To bend a prosthetic wrist, the wearer presses this button at the heel of the hand with a finger of the other hand. It sits on the end of a steel pin, 2.97 mm in diameter, that slides along its own axis through a 7.8 mm hole in the hand's cover. The pin's end lies 1.1 mm inside the raised rim round that hole; the stroke is 2.6 mm, the force rises to 11 N, and the lock lets go after about 2 mm. Resting the hand on a table must not free it. Sweat and splashes reach it, and 150 are made each year.

The rim decides how far the button may stand out. Its face lies 1.7 mm beyond the pin's end, so 0.6 mm beyond the rim. A table can push it only that far, and the lock needs about 2 mm.

It is a plain cap, 7 mm in diameter and 5.7 mm long, which leaves 0.4 mm all round in the hole. The pressed edge has a 2 mm radius for the fingertip. Over its area of 38 mm², 11 N is about 0.3 MPa.

A blind hole, 3.1 mm wide and 4 mm deep, takes the pin with 0.13 mm of room for adhesive. The push seats the button on the pin's end, so the bond only has to keep it from coming off. Powder-printed PA12, painted like the cover, needs no tool for so small a piece. Printing can leave the hole about 0.2 mm tight, more than the room for adhesive, so it is reamed to 3.1 mm, down to its floor, after painting.

The model, in build123d:

```python
"""Lock button. Z runs along the pin, the way the button is pushed, from the middle of the hand: the pressed face is at the bottom, z = -31.2, and the pin's end at z = -29.5."""

from build123d import *

LEAD_IN = 0.3
BOND = 0.1
LOCK_STEM_D = 3
LOCK_ENDS = (-29.5, 7.5)
BUTTON_D = 7
BUTTON_ENDS = (-31.2, -25.5)


def turned(profile, axis=Axis.Z):
    """A body of revolution through (radius, place along the axis)."""
    return Solid.revolve(Face(Wire.make_polygon([(z, r, 0) if axis == Axis.X else (r, 0, z) for r, z in profile])), 360, axis)


def bore(at, d, deep, lead=LEAD_IN):
    """A hole that goes down from a place, with a lead-in at its mouth."""
    return turned([(0, 0.1), (d / 2 + lead + 0.1, 0.1), (d / 2, -lead), (d / 2, -deep), (0, -deep)]).moved(at)


with BuildPart() as button:
    with BuildSketch(Plane.XY.offset(BUTTON_ENDS[0])):
        Circle(BUTTON_D / 2)
    extrude(amount=BUTTON_ENDS[1] - BUTTON_ENDS[0])
    fillet(button.edges().sort_by(Axis.Z)[0], 2)
    add(bore(Pos(0, 0, BUTTON_ENDS[1]), LOCK_STEM_D + BOND, BUTTON_ENDS[1] - LOCK_ENDS[0]), mode=Mode.SUBTRACT)

result = button.part
```
